Twenty thousand times a year we need a cover over a toy robot's lithium cell that a child can't open. It stands on a polycarbonate base with a ledge at z 2.4 for a wall outline of 19 x 47 mm centred on the origin, y along its length, and encloses a pouch cell from x -7.4 to 2.6, 40 mm long and up to z 33, which swells with age, and a charger board 1 mm thick from x 4.1 to 5.1, also up to z 33, with foam tape 1.5 mm thick between the two up to z 30. A Micro-B inlet, 7.9 mm high and 2.9 mm wide, looks out toward +y on the board's outer face, centred at z 10.5, with the base filling the wall below z 6; two 1.2 mm wires leave toward -y at x 2.3, z 5.2 and 8.8, and the robot's deck lies at z 36.

A deep cup with one welded rim leaves nothing to prise open. I mould it in polycarbonate, like the base, with 1.2 mm walls and 0.6 degrees of draft. At the cell's top that still leaves about 0.6 mm beside it for swelling, and 0.9 mm above it once welded. A 10 mm pouch may swell by about 1 mm, and the foam tape yields the other 0.4 mm.

The rim carries an energy director, 0.6 mm wide and 0.3 mm high. It melts on the ledge, and the hood sinks by that height, so I draw everything 0.3 mm high.

Both openings run down to the rim, so the mould needs no slides, and their shut-off sides lean 3 degrees. One takes out the corner at the USB inlet. The other is a slot that narrows from 1.9 mm at the rim to 1.05 mm. It only passes the wires: at the upper one it is 1.18 mm wide, a pinch of 0.02 mm that any tolerance swallows, and the lower wire has 0.35 mm of play. A narrower slot wouldn't hold both, since its lean makes it 0.38 mm tighter at the upper wire than at the lower. So before the hood goes on, a bead of hot-melt ties the insulation of both wires to the board, and takes the pull off their solder joints. The wires are bared for only 1 mm, so that the bead grips insulation. Their far sides lie 1.8 + 0.6 = 2.4 mm off the board, so the bead is 2.5 mm thick. That is more than the slot's 1.9 mm at the rim, so a pull can't draw the bead out.

Ribs 2.6 mm long under the ceiling hold the board's upper edge. Outside corners of 1.8 mm and inside ones of 0.6 mm keep the wall even.

The part in FreeCAD (millimetres):

```python
"""Battery hood."""

import math
import FreeCAD as App
import Part
from FreeCAD import Vector

PITCH = 6
PLATE = 3
DRAFT = 0.6
SLOPE = math.tan(math.radians(DRAFT))
SHUT_OFF, NOTCH_RUN = 3, 20  # the sides of a notch lean by this angle, since the mould's halves shut along them
SHUT_SLOPE = math.tan(math.radians(SHUT_OFF))
BATTERY_WIRE = 1.2
FIT = 0.05
PORT_PLAY = 0.25
USB_W, USB_H = 7.9, 2.9  # USB Micro-B
PACK_W = 19
PACK_L = 47
PACK_WALL = 1.2
PACK_R = 1.8
CELL_H = 30
CELL_HEADROOM = 0.9  # once welded
REBATE = 0.6
DIRECTOR_W = 0.6
DIRECTOR_H = 0.3
DIRECTOR_TIP = 0.1
LEAD_X, LEAD_SLOT, LEAD_Z = 2.3, 1.05, (8.8, 5.2)  # the slot's width at its top; it only passes the wires, which a bead of hot-melt ties to the board
CHARGER_X = 4.1
CHARGER_T = 1
PACK_USB_Z = 10.5
RIB_T = 1.3
HOOD_RIB_H = 2.6
RIB_L = 5
RIB_Y = 12
RIB_LEAD = 3
HOOD_Z = PLATE - REBATE + DIRECTOR_H  # the hood is drawn standing on its energy director, and sinks by that height as it is welded
PACK_H = PLATE + CELL_H + CELL_HEADROOM + DIRECTOR_H + PACK_WALL
SIDES = (1, -1)


def block(x, y, z, top_x, top_y):
    """A block with flat sides between two rectangles, each given by its ranges in x and y."""
    wedge = Part.makeWedge(x[0], z[0], -y[1], -top_y[1], top_x[0],
                           x[1], z[1], -y[0], -top_y[0], top_x[1])
    wedge.rotate(Vector(0, 0, 0), Vector(1, 0, 0), 90)
    return wedge


def notch(foot, outward, wide, high, back=SLOPE):
    """A gap in a wall, open at its foot and that wide at its top, which runs outward (1 or -1 along y) from the foot and well clear of the piece; back is the slope of its inner end."""
    half = wide / 2
    foot_half = half + high * SHUT_SLOPE
    end = foot.y + outward * NOTCH_RUN
    return block((foot.x - foot_half, foot.x + foot_half), sorted((foot.y, end)), (foot.z, foot.z + high),
                 (foot.x - half, foot.x + half), sorted((foot.y + outward * high * back, end)))


PACK_USB_X = CHARGER_X + CHARGER_T + USB_H / 2
USB_NOTCH = Vector(PACK_USB_X - (USB_H + PORT_PLAY) / 2, PACK_L / 2 - PACK_R, PACK_USB_Z + USB_W / 2 + PORT_PLAY + DIRECTOR_H)  # its inner, upper corner


def rectangle(x, y, z, w, l):
    corners = [Vector(x + i * w / 2, y + j * l / 2, z) for i, j in ((-1, -1), (1, -1), (1, 1), (-1, 1))]
    return Part.makePolygon(corners + corners[:1])


def charger_ribs(z):
    """Two pairs of ribs that hold an edge of the board."""
    lead = HOOD_RIB_H * math.tan(math.radians(RIB_LEAD))
    ribs = []
    for s in SIDES:
        for t in SIDES:
            x = CHARGER_X + CHARGER_T / 2 + t * (CHARGER_T / 2 + 2 * FIT + RIB_T / 2)
            root = rectangle(x, s * RIB_Y, z, RIB_T, RIB_L)
            tip = rectangle(x, s * RIB_Y, z - HOOD_RIB_H, RIB_T - 2 * lead, RIB_L - 2 * lead)
            ribs.append(Part.makeLoft([root, tip], True, True))
    return ribs


def pack_outline(z, inset=0):
    x, y = PACK_W / 2 - PACK_R, PACK_L / 2 - PACK_R
    centres = [Vector(x, y, z), Vector(-x, y, z), Vector(-x, -y, z), Vector(x, -y, z)]
    arcs = [Part.makeCircle(PACK_R - inset, c, Vector(0, 0, 1), 90 * i, 90 * (i + 1)) for i, c in enumerate(centres)]
    edges = []
    for i, arc in enumerate(arcs):
        following = arcs[(i + 1) % 4]
        edges += [arc, Part.makeLine(arc.Vertexes[-1].Point, following.Vertexes[0].Point)]
    return Part.Wire(edges)


def hood_form(inset=0):
    """The hood's outside, or less its wall the room: the inside corners are rounded with half the wall, the outside ones with one wall more."""
    x, y, top = PACK_W / 2 - inset, PACK_L / 2 - inset, PACK_H - inset
    lean = (top - HOOD_Z) * SLOPE
    form = block((-x, x), (-y, y), (HOOD_Z, top), (lean - x, x - lean), (lean - y, y - lean))
    return form.makeFillet(PACK_R - inset, [e for e in form.Edges if e.CenterOfMass.z > HOOD_Z + 1])


def hood_notches():
    """Both are open at the rim: one takes out the corner at the USB inlet, the other passes the lead."""
    foot = PLATE - REBATE
    high = USB_NOTCH.z - foot
    return [notch(Vector(USB_NOTCH.x + PITCH / 2, USB_NOTCH.y - high * SHUT_SLOPE, foot), 1, PITCH, high, SHUT_SLOPE),
            notch(Vector(LEAD_X, PACK_R - PACK_L / 2, foot), -1, LEAD_SLOT, LEAD_Z[0] + BATTERY_WIRE + DIRECTOR_H - foot)]


def director():
    """The energy director."""
    lean = (DIRECTOR_W - DIRECTOR_TIP) / 2
    outer, inner = (PACK_WALL - DIRECTOR_W) / 2, (PACK_WALL + DIRECTOR_W) / 2
    tip = HOOD_Z - DIRECTOR_H
    outside = Part.makeLoft([pack_outline(HOOD_Z, outer), pack_outline(tip, outer + lean)], True, True)
    inside = Part.makeLoft([pack_outline(HOOD_Z, inner), pack_outline(tip, inner - lean)], True, True)
    return outside.cut(inside)


ceiling = PACK_H - PACK_WALL
part = hood_form().cut(hood_form(PACK_WALL))
part = part.fuse([director()] + charger_ribs(ceiling)).removeSplitter()
for gap in hood_notches():
    part = part.cut(gap)

result = part.removeSplitter()
Part.show(result)
```
